Hang a gearmotor under a flat chassis plate, with the same part on the left and the right. The customer drills the plate to suit.

Datum: centre of the gearmotor's front face, Y up or down as you choose, Z out along the shaft, mm. The body is 30 across and runs 74 back. Its boss, 10 x 2.5, is at (0, 5.5), with the shaft in it. M3 threads, 4.65 deep, lie at (6.25, 10.83), (-12.5, 0) and (6.25, -10.83) for M3 x 6 pan-head screws, heads 2.4 high. The wheel's 15 mm collar turns from z = 5.5 outwards. The wheel is 100 across, and its tyre's middle is at z = 29.

Each wheel bears 25 N and can twist the mount with 0.72 N m. Keep 30 clear above the floor. Robots get dropped and lent out again. 4,000 a year.

One bend in 2 mm sheet does this job, with no tooling of its own. 5052-H32 bends at a 2 mm inside radius, and enamel protects it in pupils' hands.

Thickness suits the screws: 6 mm less 2 leaves 4 mm in the thread, and the heads stop 1.1 mm short of the collar. The boss hole is 10.6 mm and the screw holes 3.4, with room for enamel.

I turn the shaft's offset downwards. The axle then hangs 30.5 mm below the plate while the motor stays 8 mm clear of the flange. The bracket's lower edge is 35.5 mm above the floor, and its corners are rounded at 25 mm.

The flange reaches inwards over the motor, away from the wheel. Its four 3.5 mm holes lie in two pairs, 64 mm apart, so nuts are reached beside the motor. The row nearest the bend is drilled after bending. The load bends the flange there to 25 × 35/46.7 = 19 MPa. A landing at ten times the load would come near yield.

CAD program (FreeCAD, mm):

```python
"""Bracket. y = 0 is the face against the chassis plate, z = 0 the face toward the wheel; Y points up and Z inwards, against the shaft.

The brief's datum lies at (0, -25, 2), with its Y turned down.
"""

import math
import FreeCAD as App
import Part
from FreeCAD import Vector

SHAFT_OFFSET = 5.5
HOLE_CIRCLE = 25
MOUNT_ANGLES = (60, 180, 300)
SHEET_T, BRACKET_L, BRACKET_DEPTH, FLANGE_H = 2, 77, 45, 26
BEND_R = 2  # the least that 2 mm aluminium takes
BRACKET_CORNER_R, FLANGE_CORNER_R = 25, 1
MOTOR_Y, NECK_CLEARANCE, MOUNT_CLEARANCE = -25, 10.6, 3.4  # before the enamel
CHASSIS_HOLE, CHASSIS_PITCH, CHASSIS_ROWS = 3.5, 64, (8, 19)


def polar(radius, angle, centre=(0, 0)):
    return (centre[0] + radius * math.cos(math.radians(angle)), centre[1] + radius * math.sin(math.radians(angle)))


def on_circle(diameter, angles):
    return [polar(diameter / 2, angle) for angle in angles]


BRACKET_SCREWS = [(x, MOTOR_Y - y) for x, y in on_circle(HOLE_CIRCLE, MOUNT_ANGLES)]
BRACKET_NECK = (0, MOTOR_Y - SHAFT_OFFSET)


def section_point(y, z):
    return Vector(-BRACKET_L / 2, y, z)


outer_r = BEND_R + SHEET_T
bend_centre = (-outer_r, outer_r)
flange = Part.makePolygon([
    section_point(0, outer_r),
    section_point(0, FLANGE_H),
    section_point(-SHEET_T, FLANGE_H),
    section_point(-SHEET_T, outer_r),
])
inner_bend = Part.Arc(
    section_point(-SHEET_T, outer_r),
    section_point(*polar(BEND_R, -45, bend_centre)),
    section_point(-outer_r, SHEET_T),
).toShape()
base = Part.makePolygon([
    section_point(-outer_r, SHEET_T),
    section_point(-BRACKET_DEPTH, SHEET_T),
    section_point(-BRACKET_DEPTH, 0),
    section_point(-outer_r, 0),
])
outer_bend = Part.Arc(
    section_point(-outer_r, 0),
    section_point(*polar(outer_r, -45, bend_centre)),
    section_point(0, outer_r),
).toShape()
section = Part.Face(Part.Wire(flange.Edges + [inner_bend] + base.Edges + [outer_bend]))
bracket = section.extrude(Vector(BRACKET_L, 0, 0))


def end_edges(shape):
    return [e for e in shape.Edges if abs(abs(e.CenterOfMass.x) - BRACKET_L / 2) < 1e-4]


bracket = bracket.makeFillet(
    BRACKET_CORNER_R, [e for e in end_edges(bracket) if abs(e.CenterOfMass.y + BRACKET_DEPTH) < 1e-4]
)
bracket = bracket.makeFillet(
    FLANGE_CORNER_R, [e for e in end_edges(bracket) if abs(e.CenterOfMass.z - FLANGE_H) < 1e-4]
)

holes = [Part.makeCylinder(NECK_CLEARANCE / 2, SHEET_T + 2, Vector(*BRACKET_NECK, -1))]
holes += [Part.makeCylinder(MOUNT_CLEARANCE / 2, SHEET_T + 2, Vector(x, y, -1)) for x, y in BRACKET_SCREWS]
holes += [
    Part.makeCylinder(CHASSIS_HOLE / 2, SHEET_T + 2, Vector(side * CHASSIS_PITCH / 2, 1, z), Vector(0, -1, 0))
    for side in (-1, 1)
    for z in CHASSIS_ROWS
]

result = bracket.cut(holes)
Part.show(result)
```
